Close the cable end of a small tubular preamplifier. Zero is the tube's rear edge, with z pointing out of it and x across.

The aluminium tube is 20 mm outside and 17.3 mm inside. An M2 x 5 screw enters from the -x side at z = -4; the underside of its head lies 10.5 mm from the axis. Inside, a circuit board 14 mm wide and 1.2 mm thick ends at z = -3.8, with its mid-plane at x = -1.8. Nothing else supports that end. The cable is already soldered to the board, by a crimp 3.2 mm across beside the axis, so your part has to go on without turning.

A soft boot protects the cable. It snaps into an end wall, with a groove 7 mm across and 2 mm long, and its outer flange is 14 mm across. The cap belongs to the screen against hum. It is worn on a belt and gets leaned on. 20,000 a year.

Since it can't be screwed on, the cap slides in and the M2 screw holds it. I turn it from 6061 bar, like the tube, and anodise it black with the seat left bare for the ground contact.

The spigot is 17.2 mm across and 8 mm long, with a 0.5 mm lead-in. Its 10.5 mm bore clears the crimp and leaves 3.35 mm of wall, in which the screw finds about 3 mm of thread and stops short of the bore.

A slot, 1.5 mm wide, is milled across the spigot at the board's plane, down to z = -3.5. It takes the last 4.2 mm of the board, about 2 mm deep at each edge, with 0.3 mm of play in thickness and at the end.

Outside, the cap is 26 mm long and curves from 20.4 mm to 14 mm over the last 23 mm, to meet the boot's flange without a step. The end wall is 2 mm thick with a 7 mm hole for the boot's groove.

The model, in CadQuery:

```python
"""Rear cap."""

import cadquery as cq

PLAY = 0.3
XLR_DEPTH = 16
PIN_D = 2.38
INSERT_L = 8
BARREL_D, BARREL_L = 20, 76
BARREL_BORE = 17.3
CAP_FIT, CAP_SPIGOT = BARREL_BORE - 0.1, 8  # the cap slides in without turning
CLIP_SCREW = 2
CLIP_SCREW_L = 5
CLIP_SCREW_Z = BARREL_L - CAP_SPIGOT / 2  # one screw holds clip, barrel and cap together
CAP_D, CAP_L, CAP_TIP, CAP_ARC, CAP_BEAD = 20.4, 26, 14, 84, 1.2
CAP_BORE, CAP_HOLE, CAP_WALL = 10.5, 7, 2
BOARD_L = 48
BOARD_T = 1.2
BOARD_X, BOARD_Z = -PIN_D / 2 - BOARD_T / 2, XLR_DEPTH + INSERT_L + 0.2
GUIDE_W, GUIDE_END = BOARD_T + PLAY, BOARD_Z + BOARD_L + PLAY - BARREL_L  # a slot in the cap carries the board's far end
CLIP_T = 0.6
BAND_R = BARREL_D / 2 - 0.1  # inside of the belt clip's band, which lies under the screw's head; drawn 0.1 mm into the barrel, on which it springs open
CAP_LEAD = ((CAP_FIT - 1, -CAP_SPIGOT), (CAP_FIT, 0.5 - CAP_SPIGOT), (CAP_FIT, 0))
CAP_OUTLINE = ((CAP_D - 0.2, 0), (CAP_D + 0.2, 0.2), (CAP_D + 0.2, CAP_BEAD), (CAP_D - 0.6, CAP_BEAD + 0.4), (CAP_D, CAP_BEAD + 1), (CAP_D, 3))

cap = (
    cq.Workplane("XZ")
    .polyline([(d / 2, z) for d, z in ((CAP_BORE, -CAP_SPIGOT), *CAP_LEAD, *CAP_OUTLINE)])
    .radiusArc((CAP_TIP / 2, CAP_L), -CAP_ARC)
    .lineTo(CAP_HOLE / 2, CAP_L)
    .lineTo(CAP_HOLE / 2, CAP_L - CAP_WALL)
    .lineTo(CAP_BORE / 2, CAP_L - CAP_WALL)
    .close()
    .revolve(360, (0, 0, 0), (0, 1, 0))
)

guide = (
    cq.Workplane("XY", origin=(BOARD_X, 0, GUIDE_END))
    .rect(GUIDE_W, CAP_D)
    .extrude(-CAP_SPIGOT)
)
screw_hole = (
    cq.Workplane("YZ", origin=(-BAND_R - CLIP_T, 0, CLIP_SCREW_Z - BARREL_L))
    .circle(CLIP_SCREW / 2)
    .extrude(CLIP_SCREW_L + 1)
)

result = cap.cut(guide).cut(screw_hole)
```
